When the user lifts the holding magnet of our welding carriage, its steel yoke swings up and has to land on something. That is this part.

It sits on the inner face of a 3.6 mm cast wall. With the magnet fully raised, the yoke's flat back lies parallel to that face, 12.7 mm from it. Measure u up the wall from the point nearest the lever's pivot axis, and x along the carriage from its middle. The yoke covers u = -1 to 34 and x = ±72. The wall has two 4.5 mm holes at u = 31, x = -17 and x = 7, for screws from outside.

A hard pull of 150 N on the lever, 138 mm from the pivot, ends here. 400 a year, inside a closed housing.

The pull on the lever is 150 × 138 = 20.7 N·m. The contact lies about 30 mm from the pivot, so the stop takes some 690 N in plain compression.

A short bar does this. The 12.7 mm gap is a stock size, so I saw the part from 12.7 × 9.5 mm aluminium flat bar and leave both bearing faces as delivered. No milling is needed.

The bar is 44 mm long. It lies across u = 26.2 to 35.8, of which the yoke covers 7.8 mm. Less the threads, the contact is then about 315 mm², or 2 MPa.

Two M4 threads, 24 mm apart, run right through the thickness. Screws from outside pull the bar flat against the wall, and the yoke's push goes straight into the wall and not into the threads.

The part in CadQuery (millimetres):

```python
"""Magnet stop. The yoke lands on its face at z = 0; the face at z = 12.7 lies on the wall.

The origin is the bar's middle, at x = -5 and u = 31 on the carriage; Y runs along u.
"""

import cadquery as cq

STOP_L = 44
STOP_W = 9.525
STOP_T = 12.7
STOP_SCREWS = (-12, 12)
STOP_THREAD = 4  # M4, tapped through

result = (
    cq.Workplane("XY")
    .box(STOP_L, STOP_W, STOP_T, centered=(True, True, False))
    .faces(">Z")
    .workplane(origin=(0, 0, STOP_T))
    .pushPoints([(x, 0) for x in STOP_SCREWS])
    .hole(STOP_THREAD)
)
```
